The bearing housing on a walking robot's heel needs a cover against knocks and dirt, sixty a year, the same on both feet. From a datum on the foot's midline at ankle height (x back, z up), the housing is 56 mm wide, ends at x 124, stands on the foot's deck at z -72 and has a round top, radius 28, along an axis that starts at z 34 and slopes down to the back at 30°; its front face lies square to that axis, 80.7 mm along it, down to z -32, below which the front is upright at x 55; a link swinging ±18° about the axis passes 2.7 mm ahead of the sloping face. M4 threads face outward on both of its sides at x 90, z -48; the cover goes on from behind once the bearings are closed, and shouldn't stand more than 5 mm past the foot's rear edge at x 126.

The cover carries no load but must follow a sloping, rounded housing closely. Printing it in PA12 powder gives that shape without a mould, with 1.5 mm walls, and it is painted afterwards.

It is a hood 68 mm wide with a half-round top, open below where it meets the foot. It ends at x 126.2, practically flush with the foot. Its front is cut square to the sloping axis in the same plane as the housing's face, so the swinging link keeps its 2.7 mm. An opening there follows the housing with a gap of 0.3 mm and lets the hood slide on from behind. The cut for it runs on to x 86, so that the gap holds at the crown too: a cut that stopped at x 85 would leave a sliver of the front wall that reaches up to 0.4 mm into the housing, over a width of 9 mm.

The sides stand 4.5 mm off the housing. At each screw a 13 mm boss bridges that space, so tightening doesn't pull the thin wall in. The M4 countersunk heads lie 3 mm below the surface, out of the way of knocks. The rear edges are rounded to 5 mm.

The part in CadQuery (millimetres):

```python
"""Heel cover."""

import math
import cadquery as cq

SLANT, SLANT_Z = 30, 34  # the ankle's roll axis: its angle to the floor, and its height over the pitch axis
WALL = 1.5
TAPER = (20, 42, 15)
PIN_L = 62.5
TAPER_GAP = 8
SHIM = 0.5
NILOS = 0.3
BAR_U = (58, 78)
HEEL_X = (55, 124)
HEEL_HALF = 28
HEEL_TOP = 22
HEEL_COVER_HALF = 34
FOOT_Z = (-88, -72)

SCREW_D, SCREW_GRIP = 4, 3
SCREW_AT = (90, 0, -48)
SCREW_SEAT = HEEL_HALF + 3  # distance of the heads' surface from the middle
CLEAR = 4.5
FLAT_HEAD = 2.24
REACH = 40

COS, SIN = math.cos(math.radians(SLANT)), math.sin(math.radians(SLANT))
ROLL_PIN = cq.Plane(
    origin=(BAR_U[0] * COS, 0, SLANT_Z - BAR_U[0] * SIN),
    xDir=(0, 1, 0),
    normal=(COS, 0, -SIN),  # runs down the ankle's roll axis
)
TAPER_AT = PIN_L + SHIM - NILOS - 2 * TAPER[2] - TAPER_GAP


def arch(workplane, half, bottom, top):
    """An upright outline with a round top."""
    r = half - 0.1
    return (
        workplane.moveTo(half, bottom)
        .lineTo(half, top - r)
        .tangentArcPoint((half - r, top), relative=False)
        .lineTo(r - half, top)
        .tangentArcPoint((-half, top - r), relative=False)
        .lineTo(-half, bottom)
        .close()
    )


def heel_body(wall=0):
    half, face = HEEL_COVER_HALF - wall, TAPER_AT - 2 + wall
    x0, x1 = HEEL_X[0] + wall, HEEL_X[1] + 2.2 - wall
    front = cq.Workplane("YZ", origin=(x0, 0, 0))
    body = (
        arch(front, half, FOOT_Z[1] - wall, HEEL_TOP - wall)
        .extrude(x1 - x0)
        .faces(">X")
        .edges("not <Z")
        .fillet(5 - wall)
    )
    return body.cut(cq.Workplane(ROLL_PIN).workplane(offset=-50).circle(100).extrude(50 + face))


# A boss and a sunk, countersunk hole for each screw
bosses = (
    cq.Workplane("XZ", origin=SCREW_AT)
    .workplane(offset=SCREW_SEAT - SCREW_GRIP)
    .circle(6.5)
    .extrude(REACH + SCREW_GRIP)
    .mirror("XZ", union=True)
)
r = CLEAR / 2
head = FLAT_HEAD * SCREW_D / 2
passages = (
    cq.Workplane("XY", origin=SCREW_AT)
    .polyline([
        (0, SCREW_SEAT - SCREW_GRIP),
        (r, SCREW_SEAT - SCREW_GRIP),
        (r, SCREW_SEAT + r - head),
        (head, SCREW_SEAT),
        (head, SCREW_SEAT + REACH),
        (0, SCREW_SEAT + REACH),
    ])
    .close()
    .revolve(360, (0, 0, 0), (0, 1, 0))
    .mirror("XZ", union=True)
)

# A round back, which runs down the roll axis
slope_half = HEEL_HALF + 0.3
heel_slope = arch(cq.Workplane(ROLL_PIN), slope_half, -100, slope_half).extrude(150)

opening = (
    cq.Workplane("XY", origin=(0, -HEEL_HALF - 1, FOOT_Z[1]))
    .box(HEEL_X[0] + 31, 2 * (HEEL_HALF + 1), HEEL_TOP - FOOT_Z[1], centered=False)  # right through the front wall, at the crown too
    .intersect(heel_slope)
    .cut(
        cq.Workplane("XY", origin=(HEEL_X[0] + 28, -50, FOOT_Z[1]))
        .box(100 - HEEL_X[0] - 28, 100, -38 - FOOT_Z[1], centered=False)
    )
)

cover = heel_body().cut(heel_body(WALL).cut(bosses)).cut(passages).cut(opening)

result = cover
```
